A toothed-belt reduction on an open work table has to be closed to fingers. It runs between two upright cheeks, each 13 mm thick and 91 mm apart over their outsides; measured from the large pulley's axis, their edges lie 149 mm ahead, 54 mm behind and 50.5 mm above, and they stand on a base 54 mm below, with M4 threads in the middle of the front and back edges, 22 mm above and below the axis. A bridge passes overhead 54 mm above the axis and its cable trunking comes within 154.5 mm ahead of it as the bridge meets its rear buffers, and nearer as they squeeze, so nothing may reach that far; 120 a year.

The cheeks already close both sides, so the guard only has to cover front, top and back: one strip of sheet bent to a U. The bridge decides the thickness. With 1.2 mm DC01 on the cheeks the top lies 51.7 mm above the axis, which leaves 2.3 mm under the bridge, and the front leaves 4.3 mm to the trunking, which is all that the bridge's 10 mm buffers may squeeze.

It is 91 mm wide, flush with the cheeks. The legs end 6 mm above the base, so the guard seats on the cheeks and never on its lower edges. Eight 5.5 mm holes for M4 screws allow for the error of two bends in height, but not in length: in a U of 203 mm inside, exactly as long as the cheeks, 0.1 mm of powder on each leg or a bend 0.3 mm short would keep it from seating. So the back leg stands 0.8 mm further out, at 203.8 mm inside, of which the two together take 0.5 mm. With the front screws tightened first, the back ones draw that leg in, and the gap to the trunking stays.

Laser and press brake make it without tooling. The fasteners are outside, so the cover lifts straight off to show the belt. It is powder coated.

The model, in CadQuery:

```python
"""Belt guard."""

import cadquery as cq

BOTH = (-1, 1)
FRAME_TOP = 785
SKIN = 1.2
TABLE_T = 15
TABLE_Z = FRAME_TOP + TABLE_T
CHEEK_T = 13
Y_AXIS_Z = 866
DRIVE_X, DRIVE_W = 37.5, 91
BASE_T = 12
CHEEK_FRONT = -149
CHEEK_BACK = 54
CHEEK_UP = 50.5
CHEEK_DOWN = TABLE_Z + BASE_T - Y_AXIS_Z
GUARD_SCREWS = [-22, 22]
GUARD_PLAY = 0.8  # in length, for powder and bends; the back screws draw it in


def cheek_x(side):
    return DRIVE_X + side * (DRIVE_W - CHEEK_T) / 2


front, back, top, bottom = CHEEK_FRONT - SKIN, CHEEK_BACK + GUARD_PLAY + SKIN, CHEEK_UP + SKIN, CHEEK_DOWN + 6

inside = (
    cq.Workplane("XY", origin=(0, front + SKIN, bottom))
    .box(DRIVE_W, back - front - 2 * SKIN, top - bottom - SKIN, centered=(True, False, False))
    .edges("|X and >Z")
    .fillet(SKIN)
)

part = (
    cq.Workplane("XY", origin=(0, front, bottom))
    .box(DRIVE_W, back - front, top - bottom, centered=(True, False, False))
    .edges("|X and >Z")
    .fillet(2 * SKIN)
    .cut(inside)
)

screws = (
    cq.Workplane("XZ", origin=(0, front, 0))
    .pushPoints([(cheek_x(s) - DRIVE_X, z) for s in BOTH for z in GUARD_SCREWS])
    .circle(5.5 / 2)
    .extrude(front - back)
)

result = part.cut(screws)
```
